The motor of a steering servo drives this wheel directly: 24,500 rpm at the motor, 5,330 rpm here, and 5.5 N at the teeth when stalled.

The motor pinion has 10 teeth, module 0.3, 20°, profile shift +0.4. Its axis is 8.43 mm from the wheel's, and its teeth run from the deck up to 1.8 mm. The reduction is 4.6:1. On the far side, 10.2 mm from the wheel's axis, stands a shaft 5.75 mm across. Another gear passes 1.8 mm above the deck, and the deck itself must not be touched.

The wheel is fixed on a hardened steel pinion that enters from above. Its seat lies from 0.2 to 1.4 mm above the deck and carries low teeth, 3.34 mm across their tops. Light grease, some track dust. Please plan for 30,000 a year.

The load is small: 5.5 / (1.1 x 0.3 x 0.35) is about 50 MPa at the tooth root. Brass C360 takes that easily and is quick to machine, so the wheel is turned, reamed in the same chucking and hobbed.

The ratio gives 46 teeth. With a shift of -0.4, opposite to the pinion's, the tip is 14.16 mm across and clears the neighbouring shaft by about 0.25 mm. The teeth are thinned by 0.055 mm. This fast mesh can have generous backlash, because the later reduction divides it before it reaches the output.

A plain disc 1.1 mm thick fits between the deck and the gear above, and is 0.1 mm shorter than the seat. The 3.3 mm bore is 0.04 mm tight, so the steel teeth bite in. A 0.3 mm chamfer on the upper side guides them.

The model, in CadQuery:

```python
"""First wheel. Its underside is z = 0, which lies 0.3 mm above the deck; the pinion enters from +z."""

import math
import cadquery as cq

MOUTH = 0.3  # the lead-in at the top of the bore
STAGE_1 = (0.3, 10, 46, 0.4, 0.015, 0.055)
PRESSURE_ANGLE = 20
FIRST_STUB = 1.2
FIRST_BORE = 3.3
STUB_PROUD = 0.1


def turned(profile):
    """A solid of revolution about z from (radius, z) corners."""
    return cq.Workplane("XZ").polyline(profile).close().revolve(360, (0, 0, 0), (0, 1, 0))


def tip_d(stage, wheel):
    module, pinion_teeth, wheel_teeth, shift, *_ = stage
    return module * (wheel_teeth + 2 - 2 * shift if wheel else pinion_teeth + 2 + 2 * shift)


def teeth(stage, wheel):
    """The outline of a stage's wheel or pinion, with a tooth on +x."""
    module, count, shift = stage[0], stage[2 if wheel else 1], stage[3] * (-1 if wheel else 1)
    angle, pitch_r, tip_r = math.radians(PRESSURE_ANGLE), module * count / 2, tip_d(stage, wheel) / 2
    base_r, root_r = pitch_r * math.cos(angle), tip_r - 2.25 * module
    thick = module * (math.pi / 2 + 2 * shift * math.tan(angle)) - stage[5 if wheel else 4]

    def polar(r, turn, k):
        turn += 2 * math.pi * k / count
        return (r * math.cos(turn), r * math.sin(turn))

    def flank(r, side, k):
        roll = math.acos(min(1, base_r / r))
        turn = thick / (2 * pitch_r) + math.tan(angle) - angle - math.tan(roll) + roll
        return polar(r, side * turn, k)

    foot_r = max(base_r, root_r)
    mid_r = 0.6 * foot_r + 0.4 * tip_r
    outline = cq.Workplane("XY").moveTo(*flank(root_r, -1, 0))
    for k in range(count):
        if foot_r > root_r:
            outline = outline.lineTo(*flank(foot_r, -1, k))
        outline = (
            outline.threePointArc(flank(mid_r, -1, k), flank(tip_r, -1, k))
            .threePointArc(polar(tip_r, 0, k), flank(tip_r, 1, k))
            .threePointArc(flank(mid_r, 1, k), flank(foot_r, 1, k))
        )
        if foot_r > root_r:
            outline = outline.lineTo(*flank(root_r, 1, k))
        outline = outline.lineTo(*flank(root_r, -1, k + 1))
    return outline.close()


def bored(outside, bore, top=0.1, bottom=0.1):
    """Closes a blank's outline round a bore, with a chamfer at each end: the larger one leads its mate in."""
    z0, z1, r = outside[0][1], outside[-1][1], bore / 2
    return [*outside, (r + top, z1), (r, z1 - top), (r, z0 + bottom), (r + bottom, z0)]


def disc_blank(stage, wheel, face):
    tip = tip_d(stage, wheel) / 2
    return [(tip - 0.1, 0), (tip, 0.1), (tip, face - 0.1), (tip - 0.1, face)]


FIRST_FACE = FIRST_STUB - STUB_PROUD
profile = bored(disc_blank(STAGE_1, True, FIRST_FACE), FIRST_BORE, top=MOUTH)

result = turned(profile).intersect(teeth(STAGE_1, True).extrude(FIRST_FACE))
```
